Design the weather cover for a radio on the rear deck of a firefighting robot. It meets hose water, knocks and heat. 400 a year.

Datum: deck top, x aft, y across, on the mount's centre line.
- The cover rests on a metal mount whose flat top is 30 mm up, from x = −47 to 30 and 75 mm wide. Behind that the mount slopes down, 0.9 mm aft for each 1 mm of fall.
- The radio, 56 × 36 × 70 mm high, stands directly on the mount, centred at x = −8, and must keep metal contact with it.
- M5 screws rise through the mount at (−8, ±27), each in the middle of a recess in its top, 10.5 mm wide and 1 mm deep.
- Two 10 mm locating pins at (−61.5, ±27) end 33 mm up.
- Room: within 58 mm of the centre line, aft of x = −87, below the antenna's tip at 150 mm.

The cover must be hollow, closed on top and nearly closed below, with a heel that hangs behind the mount. A moulding core could not be drawn out of that. Rotational moulding makes it in one piece, with a simple mould that suits 400 a year. PA6 melts near 220 °C, far above polyethylene, which matters near a fire.

The body is 168 × 97 mm with its top at 129 mm, and has a 3 mm wall. The radio ends at 100 mm, so there is 26 mm of air above it. Bowed ends and rounded edges let the powder flow and shed water. In sharp edges powder bridges and leaves pores, so the outer edges of the floor and heel are rounded too, by 3 mm along the sides and 4 mm across.

The floor lies on the mount at 30 mm; the heel follows the slope down to 13 mm. After moulding, a 60 × 40 mm window is milled so the radio passes through to the metal. Two 7 mm holes take M5 rivet nuts, whose 1 mm heads lie in the mount's recesses, and two of 10.4 mm fit over the pins.

Without a drain, water that seeps in past the pins would stand in the heel about 17 mm deep. A 6 mm hole, drilled up through its lowest edge, lets it out 3 mm above the mount's slope.

CAD program (CadQuery, mm):

```python
"""Pod."""

import cadquery as cq

SIDES = (-1, 1)
RIVET_NUT = (7, 10, 9.8, 5.5)  # M5, as set: body, head, length and thread

POD_SCREWS = [(-8, s * 27) for s in SIDES]
POD_HALF, POD_BULGE, POD_W, POD_Z, POD_WALL, POD_EDGE = 66, 18, 97, (40, 129), 3, 4  # heights from the deck
SEAT_H = 30
SEAT_FOOT = (-59, 57)
SEAT_TOP = (-47, 30)
PLINTH_W = 71
HEEL_Z = 11
POD_PINS = [(-61.5, s * 27) for s in SIDES]
POD_PIN = (10, 32)
RADIO = (56, 36, 70)


def pod_block(inset, width):
    """The pod's side outline, extruded evenly about the middle."""
    low, high, half, nose = POD_Z[0] + inset, POD_Z[1] - inset, POD_HALF - inset / 2, POD_HALF + POD_BULGE - inset
    middle = (low + high) / 2
    return (
        cq.Workplane("XZ", origin=(0, width / 2, 0))
        .moveTo(-half, low)
        .lineTo(half, low)
        .threePointArc((nose, middle), (half, high))
        .lineTo(-half, high)
        .threePointArc((-nose, middle), (-half, low))
        .close()
        .extrude(width)
        .edges("|Y")
        .fillet(8 - inset)
    )


SEAT_SLOPE = (SEAT_FOOT[1] - SEAT_TOP[1]) / SEAT_H
HEEL_X = SEAT_TOP[1] + 1 + (SEAT_H - HEEL_Z) * SEAT_SLOPE
PLINTH_EDGE = 3  # as much as the wall, which so stays even
# the inward corner is rounded by 2 only, to clear the mount's edge
PLINTH = [(-70, POD_Z[0] + 14), (-70, SEAT_H, POD_EDGE), (SEAT_TOP[1] + 1, SEAT_H, 2), (HEEL_X, HEEL_Z, POD_EDGE), (75, POD_Z[0] + 2, POD_EDGE), (75, POD_Z[0] + 14)]
POD_DRAIN = 6
POD_WINDOW = (RADIO[0] + 4, RADIO[1] + 4, 4.5)


def plinth_block(inset, width):
    """The plinth's side outline, extruded evenly; a third number rounds that corner."""
    block = (
        cq.Workplane("XZ", origin=(0, width / 2, 0))
        .polyline([p[:2] for p in PLINTH])
        .close()
        .extrude(width)
    )
    for p in PLINTH:
        if len(p) == 3:
            block = block.edges(cq.selectors.NearestToPointSelector((p[0], 0, p[1]))).fillet(p[2])
    if inset:
        block = block.faces(">Y").edges().toPending().offset2D(-inset).extrude(width, combine=False)
    return block


def pod_body(inset):
    body = pod_block(inset, POD_W - 2 * inset).faces("|Y").edges().fillet(POD_EDGE - inset)
    foot = plinth_block(inset, PLINTH_W - 2 * inset)
    if not inset:
        foot = foot.faces("|Y").edges().fillet(PLINTH_EDGE)
    body = body.union(foot)
    if inset:  # the wall rounds off over the plinth's shoulders
        shoulder_w = PLINTH_W - 2 * 0.7 * inset
        body = body.union(plinth_block(inset, shoulder_w).intersect(pod_block(0.7 * inset, POD_W)))
    return body


def make_pod():
    seat = cq.Workplane("XY", origin=(0, 0, SEAT_H))
    window = (
        seat.center(POD_SCREWS[0][0], 0)
        .rect(*POD_WINDOW[:2])
        .extrude(POD_WALL + 1)
        .edges("|Z")
        .fillet(POD_WINDOW[2])
    )
    pod = pod_body(0).cut(pod_body(POD_WALL)).cut(window)
    for d, places in ((RIVET_NUT[0], POD_SCREWS), (POD_PIN[0] + 0.4, POD_PINS)):
        holes = (
            cq.Workplane("XY", origin=(0, 0, SEAT_H - 0.01))
            .pushPoints(places)
            .circle(d / 2)
            .extrude(POD_WALL + 1.01)
        )
        pod = pod.cut(holes)
    # drains the heel
    drain = cq.Workplane("XY", origin=(HEEL_X, 0, HEEL_Z)).circle(POD_DRAIN / 2).extrude(SEAT_H - HEEL_Z)
    return pod.cut(drain)


result = make_pod()
```
